This is the floor of a robot station's base, on which a 100 kg technician may stand. From the column's axis, x runs rearward. Rails support it at y = ±320 to ±400 from x = −620 to 920, with M5 threads at y = ±360, x = −570 and every 288 mm after, six a side. Cross supports lie at x −610 to −530, −320 to 180 and 840 to 920.

The column's foot rises through it: x ±125 by y ±178, with a tongue ±100 wide to x = −280. A removable lid, 282 × 116 mm, lies flush at (−80, 259). A cabinet takes M6 screws from above at x = 200, 510 and 820, y = ±167. Shroud screws, M6, pass at (−305, ±60) and (−200, ±165). Two sensor cables drop at (400, 0). The need is 200 a year.

I use one sheet of 3 mm S235, 1,540 × 800 mm, laser cut and left flat, since the frame below carries most of it. The widest open bay in front of the column is 210 mm. With 1 kN at its middle, spread over 300 mm of width, the bending stress is 52,500 / 450 = 117 MPa, half of the steel's yield. Behind the column 660 mm lie open, and there the deck leans on the cabinet that is screwed to it; a load beside the cabinet is to be tested.

The column's opening follows its foot with a 2 mm gap. The lid's opening leaves 1 mm all round. The cabinet's screws need threads, and a nut underneath would be out of reach, so six holes of 8.7 mm take self-clinching nuts. The other screw holes are plain. A 20 mm hole leaves room for a rubber grommet round the cables. Long edges are broken by 0.3 mm because hands and shoes meet them.

CAD program (CadQuery, mm):

```python
"""Deck."""

import cadquery as cq

BOTH = (-1, 1)
DECK_T = 3
BASE_FRONT, BASE_REAR, SPINE_W = -920, 920, 800
BEAM_W = 300
RAIL_W = 80
EDGE_BREAK = 0.3
BEAM_REAR = BASE_FRONT + BEAM_W
RAIL_Y = (SPINE_W - RAIL_W) / 2
PALLET_SENSOR_X = 400
HATCH = (-222, 62, 200, 318)  # in the deck, to reach the belt
FOOT_FRONT = -280
COLUMN_FOOT = [(125, -178), (125, 178), (-125, 178), (-125, 100), (FOOT_FRONT, 100), (FOOT_FRONT, -100), (-125, -100), (-125, -178)]
CLEAR = {3: 3.4, 4: 4.5, 5: 5.5, 6: 6.6, 8: 9, 10: 11, 12: 13.5, 16: 17.5}
CLINCH = {4: (5.4, 7.9, 2), 6: (8.7, 11, 4)}  # self-clinching nuts: shank, body, height


def box_of(x0, x1, y0, y1, r):
    """A plate of the deck's thickness with rounded corners."""
    return (
        cq.Workplane("XY")
        .center((x0 + x1) / 2, (y0 + y1) / 2)
        .rect(x1 - x0, y1 - y0)
        .extrude(DECK_T)
        .edges("|Z")
        .fillet(r)
    )


DECK_SCREWS_X = [BEAM_REAR + 50 + 288 * k for k in range(6)]
CABINET_SCREWS = [(x, j * 167) for x in (200, 510, 820) for j in BOTH]
PLINTH_SCREWS = [(x, j * y) for x, y in ((-305, 60), (-200, 165)) for j in BOTH]
DECK_PORT_D = 20

foot_window = (
    cq.Workplane("XY")
    .polyline(COLUMN_FOOT)
    .close()
    .offset2D(2, "intersection")
    .extrude(DECK_T)
    .edges("|Z")
    .fillet(3)
)

# outline and windows, broken on both faces
deck = (
    box_of(BEAM_REAR, BASE_REAR, -SPINE_W / 2, SPINE_W / 2, 3)
    .cut(foot_window)
    .cut(box_of(*HATCH, 5))
    .faces("|Z")
    .edges()
    .chamfer(EDGE_BREAK)
)

# round holes, left sharp
result = (
    deck.copyWorkplane(cq.Workplane("XY", origin=(0, 0, DECK_T)))
    .pushPoints([(x, j * RAIL_Y) for x in DECK_SCREWS_X for j in BOTH])
    .hole(CLEAR[5])
    .pushPoints(PLINTH_SCREWS)
    .hole(CLEAR[6])
    .pushPoints([(PALLET_SENSOR_X, 0)])
    .hole(DECK_PORT_D)
    .pushPoints(CABINET_SCREWS)
    .hole(CLINCH[6][0])
)
```
